Each drive wheel of an indoor robot slides up and down on two upright rods. This part stands a rod on the chassis pan and holds its lower end in place. Heights count from the pan's top face.

- Pan: 3 mm steel with a reamed 9 mm hole under each rod. An M6 screw comes up through it, with a 17 mm washer against the pan's underside.
- Rod: 11.95 mm across, with an M6 thread in its end, which stands 4 mm up.
- A rubber stop washer, 24 mm across with a 12.2 mm bore, is bonded on top, with its underside 12 mm up.
- Load: 100 N sideways from the rod, and 55 N down from the stop when the robot is lifted.
- The rod must stand in the same place after every rebuild.
- Indoors, dry; 600 a year.

The rod's place must come from fits, not from a screw in a clearance hole. The foot is therefore a round body with a spigot below and a seat above, both on one axis, which makes it a turning job. Aluminium 6061-T6 is ample for 100 N.

The spigot is 8.95 mm across, 0.05 under the reamed hole. It is 2.5 mm long, 0.5 less than the pan's thickness, so the washer below clamps the pan and never touches the spigot.

Above, a 12 mm seat takes the rod over a depth of 8 mm. The 4 mm floor under it is clamped between rod and pan by the M6 screw, which passes a 6.6 mm bore. The body is 24 mm across and 12 high, so the stop washer is backed over nearly its whole face. Chamfers of 0.5 mm lead in the spigot and the rod.

The part in OpenSCAD (millimetres):

```openscad
// Rod foot.

$fn = 96;

CLEAR_M6 = 6.6;  // clearance hole, ISO 273
LEAD_IN = 0.5;
ROD_D = 12;
ROD_SEAT = 8;
// of the feet, in reamed holes of the pan
ROD_SPIGOT = 9;
ROD_SPIGOT_H = 2.5;
FIT = 0.05;  // off the shaft
BLOCK_W = 24;
BLOCK_H = 12;

floor_z = BLOCK_H - ROD_SEAT;
seat = ROD_D / 2;
outside = BLOCK_W / 2;
spigot = (ROD_SPIGOT - FIT) / 2;

// A body of revolution about z, from its outline (radius, z).
module turned(points) {
    rotate_extrude()
        polygon(points);
}

turned([
    [CLEAR_M6 / 2, -ROD_SPIGOT_H],
    [spigot - LEAD_IN, -ROD_SPIGOT_H],
    [spigot, LEAD_IN - ROD_SPIGOT_H],
    [spigot, 0],
    [outside, 0],
    [outside, BLOCK_H - LEAD_IN],
    [outside - LEAD_IN, BLOCK_H],
    [seat + LEAD_IN, BLOCK_H],
    [seat, BLOCK_H - LEAD_IN],
    [seat, floor_z],
    [CLEAR_M6 / 2, floor_z]
]);
```
